- Guide roller of a lifting carriage on a plastering machine. It runs up and down the front face of a mast.
- The mast is a box section 50 mm wide with 2 mm walls and 3 mm corner radii.
- The roller's axis lies across the mast, 21.1 mm in front of its face. A running gap of 0.1 mm is wanted.
- It must not guide sideways: the mast may lie up to 4 mm to either side of the roller's middle.
- It turns on a fixed 15 mm axle, on two sealed 6202 bearings (15 × 35 × 11 mm).
- Room: 40 mm to either side of its middle.
- Load: up to 1.8 kN at 88 mm/s.
- Mortar dust and damp.
- 600 a year.

A narrow roller would press on the middle of the mast's face and dent a 2 mm wall. This one is 58.6 mm wide, so it always covers both corners and loads the side walls edge-on. With the mast 4 mm off centre there is still 0.3 mm to spare. It has no flanges, since it mustn't guide.

The gap sets the diameter at 42 mm. That leaves 3.5 mm of steel round the bearings, which is enough in C45.

A bearing sits flush in each end, in a seat 11 mm deep bored to 34.98 mm for a light press fit. The bore between them is 31 mm, and its 2 mm shoulders locate the outer rings. With the bearings that far apart, a load on one corner hardly tips the roller.

It is turned and bored off the bar. The second seat is bored in soft jaws that grip the tread, so both run true to it. The seats are masked in zinc plating.

The model, in build123d:

```python
"""Front roller. Bears on both corners of the left mast, which is free to lie 4 mm to either side"""

from build123d import *

MAST_W = 50
ROLLER_D = 42
ROLLER_FLANGE_T = 4
ROLLER_BORE = 31
BEARING_D = 35
BEARING_W = 11
ROLLER_REACH = MAST_W / 2 + 0.3 + ROLLER_FLANGE_T  # mast centre to the end of a roller
WIDE_ROLLER_W = 2 * ROLLER_REACH


def outline(*points, r=0, mode=Mode.ADD):
    """A polygon in the open sketch, its corners rounded to r."""
    turn = sum(a[0] * b[1] - a[1] * b[0] for a, b in zip(points, points[1:] + points[:1]))
    face = Face(Wire.make_polygon(points if turn > 0 else points[::-1]))
    add(face.fillet_2d(r, face.vertices()) if r else face, mode=mode)


def turned(*profile, mode=Mode.ADD):
    """Revolves (diameter, z) points about z."""
    with BuildSketch(Plane.XZ) as section:
        outline(*[(d / 2, z) for d, z in profile])
    revolve(section.sketch, Axis.Z, mode=mode)


PLAIN_END = [(ROLLER_D - 1, 0), (ROLLER_D, 0.5)]
ROLLER_SEAT = [(BEARING_D + 1, 0), (BEARING_D - 0.02, 0.5), (BEARING_D - 0.02, BEARING_W), (ROLLER_BORE, BEARING_W)]  # N7 for a 6202
width = WIDE_ROLLER_W
end = PLAIN_END

half = [*ROLLER_SEAT[::-1], *end]
with BuildPart() as part:
    turned(*half, *[(d, width - z) for d, z in half[::-1]])

result = part.part
```
